Between the legs of a boring machine is a compartment for air valves. It needs a floor that keeps wood dust out from below. Depths are from the front of the table frame.
- The legs' walls are 840 mm apart.
- The front panel has a lip that reaches back to 42 mm, and the rear panel one that reaches forward to 650 mm. Both lips' tops are 100 mm above the ground, and the floor rests on them.
- The lips are flat only between 16 and 676 mm; beyond that their bends begin.
- A valve manifold with its fittings, 0.9 kg, is held by two M5 screws at depth 480 mm, 38 mm either side of the middle. They are driven from above.
- The whole machine may weigh 240 kg, so spare metal is unwelcome.
- 300 floors a year.

Nothing heavy stands here: the manifold weighs 0.9 × 9.81 = 9 N. The floor is there to shut the compartment, so I take thin sheet, 1.5 mm S235, laser cut, welded to the lips and the legs' walls, and powder coated. At 840 x 652 mm, 2 mm sheet would add 840 × 652 × 0.5 × 7.85e-6 = 2.1 kg for no use.

It runs from 20 to 672 mm. That leaves 4 mm to the start of each bend, so the sheet lies flat instead of riding up on a radius, and it still laps each lip by 22 mm for the weld. It needs no folds of its own, as all four edges are held.

M5 would find less than two turns in 1.5 mm. The two manifold holes are 6.4 mm, for self-clinching nuts pressed in from below.

The part in build123d (millimetres):

```python
"""Cabinet floor; z = 0 is its upper face, 101.5 above the ground."""

from build123d import *

BASE_W = 1180
BASE_D = 680
LEG_W = 170
COVER_T = 1.5
BAY_W = BASE_W - 2 * LEG_W
APRON_Y = 12
FLOOR_GAP = 8
MANIFOLD_Y = 480
MANIFOLD_SCREWS = (-38, 38)
CLINCH_HOLE = 6.4  # for self-clinching nuts M5
X, Y, Z = Vector(1, 0, 0), Vector(0, 1, 0), Vector(0, 0, 1)
CUT = Mode.SUBTRACT
STANDING = (Align.CENTER, Align.CENTER, Align.MIN)


def at(point, way=Z):
    """A place whose z axis points along way."""
    return Plane(origin=point, x_dir=Y if abs(Vector(way).X) > 0.9 else X, z_dir=way).location


def block(x0, x1, y0, y1, z0, z1, mode=Mode.ADD):
    with Locations(((x0 + x1) / 2, (y0 + y1) / 2, (z0 + z1) / 2)):
        Box(abs(x1 - x0), abs(y1 - y0), abs(z1 - z0), mode=mode)


def boss(d, points, way, length, mode=Mode.ADD):
    with Locations(*[at(p, way) for p in points]):
        Cylinder(d / 2, length, align=STANDING, mode=mode)


def drill(d, points, way, depth):
    boss(d, points, way, depth, CUT)


with BuildPart() as p:
    block(-BAY_W / 2, BAY_W / 2, APRON_Y + FLOOR_GAP, BASE_D - FLOOR_GAP, -COVER_T, 0)
    drill(CLINCH_HOLE, [(x, MANIFOLD_Y, 0) for x in MANIFOLD_SCREWS], -Z, COVER_T)

result = p.part
```
